- End piece of a magnetic piston in a 25 mm air cylinder, the same piece at both ends. It carries guide, damper and, at one end only, the seals.
- Datum: the flat steel face of the magnet stack, 24.4 mm across.
- An 8 mm shaft passes through. An M8 nut on a 16 mm washer clamps everything with about 3.8 kN.
- Piston seal: 19 mm inside, 2.24 mm wide, not stretchable over a rim. O-ring on the shaft: 8 x 1.5 mm.
- Guide band: split, 22.5 mm inside, 24.9 mm outside, 4 mm wide.
- Damper: soft ring, 12 mm inside, 23.5 mm outside, 2 mm thick. Its striking face lies 11 mm from the datum, and the washer may squeeze it by only 0.2 mm.
- Stop load 780 N. 6,000 a year.

The seal won't stretch over a rim, so its seat is an open rebate at the stack face, 19 mm in diameter and 2.8 mm wide, which the steel face closes. A counterbore beside it, 10.4 mm wide and 2 mm deep, squeezes the O-ring from 1.5 to 1.2 mm on the shaft.

The band's groove is 22.5 mm in diameter and 4.2 mm wide, centred 6.1 mm from the stack. The body is 24.5 mm across, so the band stands 0.2 mm proud and keeps metal off the tube.

The body is 9 mm long, which puts a 2 mm damper's face at 11 mm. A hub 12 mm in diameter and 1.8 mm high centres the damper and takes the washer, so the squeeze stops at 0.2 mm. The clamp presses on the hub's end with 3,800 N / 44 mm² = 86 MPa, which 6061-T6 carries. Bore, seats and groove are turned in one chucking, so they run true to each other.

The part in build123d (millimetres):

```python
"""Piston end. Carries the seal, a wear ring and a damper."""

from build123d import *

STROKE = 200
TRAVEL = STROKE + 0.5  # from stop to stop: the middle of the stroke's +1.0/0
EDGE = 0.3  # broken edge
SHOULDER_SPAN = STROKE + 111
COVER_L = 15
SPIGOT_L = 9
TUBE_L = SHOULDER_SPAN - 2 * COVER_L
MAGNETS = 4
MAGNET_T = 7
YOKE_T = 2.5
POLE_PITCH = MAGNET_T + YOKE_T
STACK_L = MAGNETS * POLE_PITCH + YOKE_T
PISTON_D, PISTON_BORE = 24.5, 8.03
SEAL_SEAT_D, SEAL_SEAT_W = 19, 2.8  # a rebate that the first yoke closes
GASKET_SEAT_D = 10.4
GASKET_SEAT_W = 2
BAND_AT, BAND_SEAT_D, BAND_SEAT_W = 6.1, 22.5, 4.2
HUB_D, HUB_L = 12, 1.8  # the damper's spacer: it limits the washer's squeeze
DAMPER_T = 2
PISTON_L = (TUBE_L - TRAVEL - STACK_L) / 2 - SPIGOT_L - DAMPER_T


def rims(part, d, *heights):
    """The circular edges of diameter d about the z axis at these heights."""
    return [e for e in part.edges().filter_by(GeomType.CIRCLE)
            if abs(2 * e.radius - d) < 1e-4 and any((e.arc_center - Vector(0, 0, z)).length < 1e-4 for z in heights)]


r, band_from, band_to = PISTON_D / 2, BAND_AT - BAND_SEAT_W / 2, BAND_AT + BAND_SEAT_W / 2
top = PISTON_L + HUB_L
with BuildPart() as end:
    with BuildSketch(Plane.XZ):
        Polygon((0, 0), (SEAL_SEAT_D / 2, 0), (SEAL_SEAT_D / 2, SEAL_SEAT_W), (r, SEAL_SEAT_W),
                (r, band_from), (BAND_SEAT_D / 2, band_from), (BAND_SEAT_D / 2, band_to), (r, band_to),
                (r, PISTON_L), (HUB_D / 2, PISTON_L), (HUB_D / 2, top), (0, top), align=None)
    revolve(axis=Axis.Z)
    with Locations(Plane.YX):
        CounterBoreHole(PISTON_BORE / 2, GASKET_SEAT_D / 2, GASKET_SEAT_W)
    chamfer(rims(end, SEAL_SEAT_D, 0) + rims(end, GASKET_SEAT_D, 0) + rims(end, PISTON_D, PISTON_L)
            + rims(end, HUB_D, top) + rims(end, PISTON_BORE, top), EDGE)

result = end.part
```
